Electronics for an uncrewed boat are wired on the bench and dropped as one unit into a sealed plastic box. This part carries them. The datum is the box's centre.

- Inside, the box measures 244 x 184 mm. Round posts of 13 mm stand in its corners, centred at (±116, ±86).
- Cable glands and sockets are fitted first. They reach 5 mm inward from both long walls and one short wall, higher up than the plate.
- Four bosses, 5 mm above the floor, take M4 screws at (±106, ±68).
- Three cased modules sit on M3 screws: a computer at (-95, -46) and (15, -46), a radio at (28, -46) and (96, -46), and an autopilot at (-95, 32) and (-33, 32).
- A circuit board stands on M3 spacers at x = -20 and 90, y = -8 and 76.
- The modules give off 13 W in still air.
- Everything weighs about 0.5 kg, doubled in a snatch.
- The annual need is 40.

With only 10 N to carry, heat and assembly matter more than strength. Aluminium spreads the modules' 13 W over the whole plate, which a plastic one wouldn't. I laser-cut it from 3 mm 5052-H32 and leave it flat.

At 3 mm it takes six turns of an M3 thread. The ten holes for modules and board spacers are therefore tapped straight into the plate, with no loose nuts underneath. The 5 mm below it gives room for the screws' ends.

The outline is 232 x 172 mm, which leaves 6 mm to each wall. That is room for wires, and the plate passes the glands' ends by 1 mm on its way down. Fingers don't fit there, so it is lowered by the modules' cases. Square corners would run into the box's posts. Cutting 12 mm off each corner puts the edge 8.5 mm from a post's centre, 2 mm clear of its side. Four 4.5 mm holes match the bosses. Anodising protects it if the box is opened in salt air.

CAD program (build123d, mm):

```python
"""Chassis plate."""

from build123d import *

SHEET_T = 3
CHASSIS_SCREWS = (212, 136)
CHASSIS = (232, 172)
BOARD_AT = (35, 34)
BOARD_HOLES = (110, 84)
MODULES = {"computer": ((94, 60, 32), (-40, -46)), "radio": ((52, 60, 28), (62, -46)), "autopilot": ((46, 70, 20), (-64, 32))}


def grid(at, dx, dy, nx=2, ny=2):
    return [at * Pos(dx * (i - (nx - 1) / 2), dy * (j - (ny - 1) / 2)) for i in range(nx) for j in range(ny)]


def ears(at, size):
    return grid(at, size[0] + 16, 0, 2, 1)


def module_screws():
    return [ear for size, at in MODULES.values() for ear in ears(Pos(*at), size)]


def drills(holes, reach=12):
    """Cutters for holes (places, diameter), each through the wall at its place."""
    return [Solid.make_cylinder(d / 2, 2 * reach, Plane(at * Pos(0, 0, -reach))) for places, d in holes for at in places]


def chassis_taps():
    return module_screws() + grid(Pos(*BOARD_AT), *BOARD_HOLES)


with BuildPart() as chassis:
    with BuildSketch():
        Rectangle(*CHASSIS)
        chamfer(vertices(), 12)
    extrude(amount=SHEET_T)
    add(drills([(grid(Pos(), *CHASSIS_SCREWS), 4.5), (chassis_taps(), 3)]), mode=Mode.SUBTRACT)

result = chassis.part
```
